Straps that hold a child's foot on a powered walker's foot plate turn in under the foot, and each end must be held down there. Design the piece that presses one strap end on the plate.

The plate is 5 mm thick and the webbing 3 mm. Both have two 4.5 mm holes, 22 mm apart across the strap. Straps are 38 or 50 mm wide, and the same piece should serve both. It lies in a pocket of the foam foot bed, 40 mm long across the strap and 23 mm wide, with 5 mm of height above the webbing. The child stands on a thin insole right over it.

A strap can pull with 180 N, which is the knee drive's peak at the foot. Expect sweat and disinfectant. 800 a year.

Nothing may press into the child's foot, so the screws come from below and the bar itself is the nut. I cut it by laser from 4 mm stainless 304, which stands sweat without a coating, and tap two M4 threads 22 mm apart.

The thickness follows from the screw. An M4 x 12 passes 5 mm of plate and 3 mm of webbing, then fills the bar's 4 mm and ends flush with its top. But that counts the webbing at its full 3 mm. Tightening squeezes it, the bar sinks, and the screws' tips stand out of its top by as much, under the child's foot. So the screws are M4 x 10: they reach 2 mm into the bar, and their tips stay inside it until the webbing has lost 2 mm. Those 2 mm of thread hold about 1 kN a screw, against the strap's 180 N. Bar and webbing together are 7 mm high, so the bar stays below the top of its pocket. That leaves 1 mm, and only while the 8 mm foam gives less than that under the child. The foot bed must therefore be of a firm foam; a soft one lets the foot down on the steel, with just the insole between.

At 38 x 16 mm it covers the full width of the narrow strap and most of the wide one, and both screws pass through the webbing. The strap is held by the screws as well as by friction. The corners are rounded at 2 mm and the edges tumbled, so that they don't cut the fabric.

I ask the foot bed's designer for that firm foam: its 8 mm must give less than 1 mm under the standing child. The model has only the bar.

The model, in CadQuery:

```python
"""Sandal bar."""

import cadquery as cq


def both(size):
    return (-size, size)


SANDAL_BAR = (16, 38, 4)
SANDAL_HOLES = both(11)

wide, long, thick = SANDAL_BAR
result = (
    cq.Workplane("XY")
    .box(wide, long, thick, centered=(True, True, False))
    .edges("|Z")
    .fillet(2)
    .faces(">Z")
    .workplane()
    .pushPoints([(0, y) for y in SANDAL_HOLES])
    .hole(4)  # threads M4, for screws M4 x 10 from below; longer ones come out under the foot
)
```
